This fork carries a folding rotor arm on the end wall of a drone's frame. One design must serve all four corners: 120,000 a year.

Datum: centre of its seat on the wall; z outward, y along the hinge axis, x to the side the arm folds to.

- Wall: M6 bolts at (±22, ±41); a 25 mm cable grommet at x = -10.
- Hinge: shoulder bolt, 10 mm, 65 mm under the head, at x = 0, z = 45. The arm root with its washers is 56.0 mm tall.
- Latch lever, 52.6 mm wide: shoulder bolt, 6 x 65 mm, at x = -47.7, z = 15.3.
- Two M6 stop screws slide at (-24, ±20). Their 4 mm heads end at z = 17.2, on spring stacks 6.2 mm high.

A side beam leaves room to x = 35 at the seat's corners. Worst load: 368 N along y, at x = -501, z = 680. Expect spray and daily washing.

At 120,000 a year a die pays, so the fork is cast in A380 and painted. It is symmetrical about y = 0, which lets one casting fit every corner.

The stop stack sets the base: 17.2 - 4 - 6.2 = 7 mm. The base is 64 x 96 mm. The load's 250 N m about the wall pulls the two far bolts with about 1.4 kN each, over 89 mm to the opposite edge.

About the hinge the load makes 298 N m. The cheeks resist it as a couple some 61 mm apart, 4.9 kN each. On a 10 mm bolt and 4.4 mm of cheek that is 111 MPa, against a yield of about 160 MPa. A rib runs up each cheek from the base.

The gap is milled to 56.2 mm above z = 32, for 0.2 mm of play. Lower down it stays as cast, which is enough for the lever. The bolt seats are spot-faced 65 mm apart and the bolt holes reamed in line.

CAD program (CadQuery, mm):

```python
"""Hinge fork."""

import math
import cadquery as cq

PAIR = (1, -1)
DRAFT = 1
CORE_DRAFT = 2
CLEAR = {6: 6.6}
SPREAD = 37
FORK_REACH, FORK_BASE, FORK_HALF_W, FORK_HALF_H = 45, 7, 32, 48
FORK_GAP, FORK_CAST_GAP, FORK_OUT, FORK_NOSE_R, FORK_MILLED = 56.2, 53.2, 67.2, 17, 32
FORK_SEAT = 65  # over the spot faces
FORK_BOLTS = (22, 41)
FORK_WAY = -10
STOP_SCREWS = [(-24, s * 20) for s in PAIR]
FOLD_BOLT_D = 10
LEVER_PIN = (5, -56)
PIN_D = 6
WAY_D = 25


def slope(length, angle=DRAFT):
    return length * math.tan(math.radians(angle))


SPREAD_COS, SPREAD_SIN = math.cos(math.radians(SPREAD)), math.sin(math.radians(SPREAD))
FORK_LEVER = (LEVER_PIN[1] * SPREAD_COS - LEVER_PIN[0] * SPREAD_SIN,
              FORK_REACH + LEVER_PIN[0] * SPREAD_COS + LEVER_PIN[1] * SPREAD_SIN)
FORK_SPOTS = [((0, FORK_REACH), 20), (FORK_LEVER, 12)]
FORK_HOLES = [((0, FORK_REACH), FOLD_BOLT_D), (FORK_LEVER, PIN_D)]


def cast_hinge_fork():
    x, z = FORK_LEVER
    top = FORK_REACH + FORK_NOSE_R
    inner, outer = FORK_CAST_GAP / 2, FORK_OUT / 2

    cheek = (
        cq.Workplane("XZ", origin=(0, outer, 0))
        .polyline([(x - 10, 0), (FORK_HALF_W - 1, 0), (FORK_HALF_W - 1.5, FORK_BASE + 3), (12, top), (-13, top), (x - 9, z + 6)])
        .close()
        .extrude(FORK_OUT)
    )
    for corner, radius in (((12, 0, top), 14), ((-13, 0, top), 20), ((x - 9, 0, z + 6), 8)):
        cheek = cheek.edges(cq.selectors.NearestToPointSelector(corner)).fillet(radius)
    section = (
        cq.Workplane("YZ", origin=(-70, 0, 0))
        .polyline([(inner, 0), (outer, 0), (outer - slope(top, 0.7), top), (inner + slope(top), top)])
        .close()
        .extrude(140)
    )
    # a rib up each cheek
    rib = (
        cq.Workplane("XY", origin=(0, outer + 2, FORK_BASE))
        .rect(5, 10)
        .workplane(offset=FORK_REACH - 13 - FORK_BASE)
        .center(0, -3.2)
        .rect(4, 3.6)
        .loft()
    )
    cheek = cheek.intersect(section).union(rib)

    foot = cq.Sketch().rect(2 * FORK_HALF_W, 2 * FORK_HALF_H).vertices().fillet(7)
    base = cq.Workplane("XY").placeSketch(foot).extrude(FORK_BASE, taper=CORE_DRAFT)

    holes = (
        cq.Workplane(cq.Plane(origin=(0, 0, FORK_BASE), xDir=(1, 0, 0), normal=(0, 0, -1)))
        .rarray(2 * FORK_BOLTS[0], 2 * FORK_BOLTS[1], 2, 2)
        .circle((CLEAR[6] + 0.5) / 2)
        .moveTo(FORK_WAY, 0)
        .circle((WAY_D + 0.7) / 2)
        .extrude(FORK_BASE, taper=3)
    )
    # cored under the cheeks
    pocket = cq.Sketch().push([(4, 28), (4, -28)]).rect(44, 8).reset().vertices().fillet(2)
    pockets = cq.Workplane("XY").placeSketch(pocket).extrude(3, taper=10)

    return base.union(cheek).union(cheek.mirror("XZ")).cut(holes).cut(pockets)


part = cast_hinge_fork().cut(
    cq.Workplane("XY", origin=(0, 0, FORK_MILLED)).rect(120, FORK_GAP).extrude(40)
)
for at, d in FORK_SPOTS:
    for s in PAIR:
        part = part.cut(
            cq.Workplane("XZ", origin=(0, s * FORK_SEAT / 2, 0)).moveTo(*at).circle(d / 2).extrude(-s * 3)
        )
for at, d in FORK_HOLES:
    part = part.cut(
        cq.Workplane("XZ", origin=(0, FORK_OUT / 2, 0)).moveTo(*at).circle(d / 2).extrude(FORK_OUT)
    )
part = part.cut(cq.Workplane("XY").pushPoints(STOP_SCREWS).circle(6.1 / 2).extrude(FORK_BASE))

result = part
```
